A humanoid's pelvis and legs hang from the output of its waist servo. One piece has to bridge the gap between them. Heights count down from the servo's flange, on its axis.

- The flange is 44 mm across and stands 2 mm proud of the servo's case, with a 16 mm pilot 2 mm high. It has eight M3 threads on a 36 mm circle, and two 3 mm dowels on a 24 mm circle that set the trunk's angle.
- The pelvis deck is a flat plate 47.65 mm down, with six M3 clearance holes on a 50 mm circle. It is fitted last, from below. Two of its holes, two of the flange's threads and both dowels lie in one plane, which runs from left to right through the axis.
- Cables loop round the gap, so stay within 80 mm across.
- Turning torque: 45 N m at the peak.
- Bending: 150 N m, when both hips push at their peak.
- Twenty a year.

The interfaces are two circles on one axis, so the piece is a cup, turned from 6061 bar. Its floor lies on the flange and its rim on the deck. The open end lets a straight key reach the flange screws before the deck goes on.

The bore is 43 mm, because screw heads on the 36 mm circle span 41.5 mm. The outside is 57 mm. That gives a wall of 7 mm, with 2 mm of metal on each side of the rim's M3 threads.

Under 150 N m the tube itself sees only 12 MPa; the screws matter more. The worst one at the floor gets 4 × 150 / (8 × 0.036) = 2.1 kN, and at the rim 4 × 150 / (6 × 0.05) = 2.0 kN. Both stay below the 3.1 kN to which an M3 of class 10.9 is tightened, with 1.8 N m.

The rim's friction holds 6 × 3.1 kN × 0.15 × 25 mm = 70 N m against 45, so it needs no dowels.

The model, in CadQuery:

```python
"""Waist post. A cup whose floor, at z = 0, lies on the waist flange."""

import cadquery as cq

WAIST_Z = 265  # above the hips
T6 = 6.35
PITCH = {2: 0.4, 3: 0.5, 4: 0.7, 5: 0.8, 6: 1, 8: 1.25, 16: 1, 38: 0.75, 48: 0.75, 56: 0.75}
TAP_DRILL = {2: 1.6, 3: 2.5, 4: 3.3, 5: 4.2, 8: 6.8}
CLEAR = {2: 2.2, 3: 3.4, 4: 4.5, 5: 5.5, 6: 6.6}
TAP_DEPTH = 8.5
SLIP = 0.02  # play on a dowel
DOWEL = 3
DOWEL_CIRCLE = 24
LEAD_IN = 0.4
FLANGE_CIRCLE = 36
PILOT = 16

PELVIS_DECK = 211
PELVIS_TOP = PELVIS_DECK + T6
POST_D, POST_BORE, POST_TOP, POST_CIRCLE = 57, 43, 6, 50

height = WAIST_Z - PELVIS_TOP
floor = cq.Workplane("XY")
rim = cq.Workplane("XY", origin=(0, 0, height))

# Cup, with the pilot bore through its floor
post = (
    cq.Workplane("XY")
    .circle(POST_D / 2)
    .extrude(height)
    .copyWorkplane(rim)
    .hole(POST_BORE, height - POST_TOP)
    .copyWorkplane(floor)
    .circle(PILOT / 2)
    .cutBlind(POST_TOP)
    .faces("<Z")
    .edges(cq.selectors.RadiusNthSelector(0))
    .chamfer(LEAD_IN)
)

# Flange screws
post = (
    post.copyWorkplane(floor)
    .polarArray(FLANGE_CIRCLE / 2, 0, 360, 8)
    .circle(CLEAR[3] / 2)
    .cutBlind(POST_TOP)
)

# Flange dowels. They set the trunk's angle, and help the screws.
post = (
    post.copyWorkplane(floor)
    .polarArray(DOWEL_CIRCLE / 2, 0, 360, 2)
    .circle((DOWEL + SLIP) / 2)
    .cutBlind(POST_TOP)
)

# Tapped holes in the rim
post = (
    post.copyWorkplane(rim)
    .polarArray(POST_CIRCLE / 2, 0, 360, 6)
    .hole(3, TAP_DEPTH)
    .copyWorkplane(rim)
    .polarArray(POST_CIRCLE / 2, 0, 360, 6)
    .hole(TAP_DRILL[3], TAP_DEPTH + 2 * PITCH[3])
)

result = post
```
